A hydraulic valve block on the back of a runway broom's lifting tower needs protection at each side from lumps of ice and from boots. With the block's centre on the tower's rear face as datum, its foot reaches 150 mm to each side and 55 mm up and down, and its ports stand 116 mm out; the 40 mm steel tower plate ends 120 mm above the datum, where it is 410 mm wide, and widens below. Hoses leave to the rear and may need a way out sideways, a knock can reach 1 kN, and the yearly need is 80.

Ice and boots come from the side, so a plain plate standing out from the tower on each side is enough, and the rear stays open for hoses and spanners. I cut it from 8 mm S355 and weld it on, 185 mm from the middle, which leaves about 30 mm beside the block's foot.

It stands out 160 mm, 44 more than the ports, so a knock meets the plate first. The outer edge is 240 mm high. Toward the tower the plate deepens to 330 mm, as the bending grows: 1 kN at the outer edge gives 160,000/3,520 = 45 MPa at the weld, and about the same beside the slot.

A slot of 45 x 150 mm near the outer edge gives a way out to the side, but only to hoses that run close beside the block: it ends 130 mm from the tower, 14 mm beyond the ports, which is too little for a hose to turn in. A hose from a port has to bend round behind the outer edge. The slot's corners, and those of the outer edge, are rounded, but that alone would leave the 8 mm thick edges themselves square, and they would chafe a hose. So before the plate is painted, they are ground to a radius of 3 mm on both faces, round the slot and along the whole outline except the welded edge.

The model, in CadQuery:

```python
"""Valve guard."""

import math
import cadquery as cq


def cos(angle):
    return math.cos(math.radians(angle))


LUG_REACH = 70
LONG_LINK = 1200
BROOM_RISE = 300
HANGER_U = 740
BROOM_DROOP = math.degrees(math.asin(BROOM_RISE / 2 / LONG_LINK))
TOWER_U = HANGER_U - LONG_LINK * cos(BROOM_DROOP)
TOWER_T = 40  # thickness of the tower plate
TOWER_BACK = TOWER_U - LUG_REACH - TOWER_T
BROOM_VALVE_Z, TOWER_TOP = 1730, 1850


def make_valve_guard():
    """One on each side of the broom's valve block, with a slot for the hoses.

    x points forward, y counts from the plate's own middle and z from the pavement.
    The block's centre on the tower's rear face is at x = TOWER_BACK, z = BROOM_VALVE_Z.
    """
    back = TOWER_BACK - 160
    plate = (
        cq.Workplane("XZ")
        .polyline([(back, TOWER_TOP), (back, TOWER_TOP - 240), (TOWER_BACK, TOWER_TOP - 330), (TOWER_BACK, TOWER_TOP)])
        .close()
        .extrude(4, both=True)
        .edges("|Y and <X")
        .fillet(30)
    )
    slot = (
        cq.Workplane("XY")
        .box(45, 8, 150)
        .edges("|Y")
        .fillet(20)
        .translate((back + 52.5, 0, BROOM_VALVE_Z + 10))
    )
    # spares the hoses; the welded edge stays square
    return plate.cut(slot).faces("|Y").edges("not >X").fillet(3)


result = make_valve_guard()
```
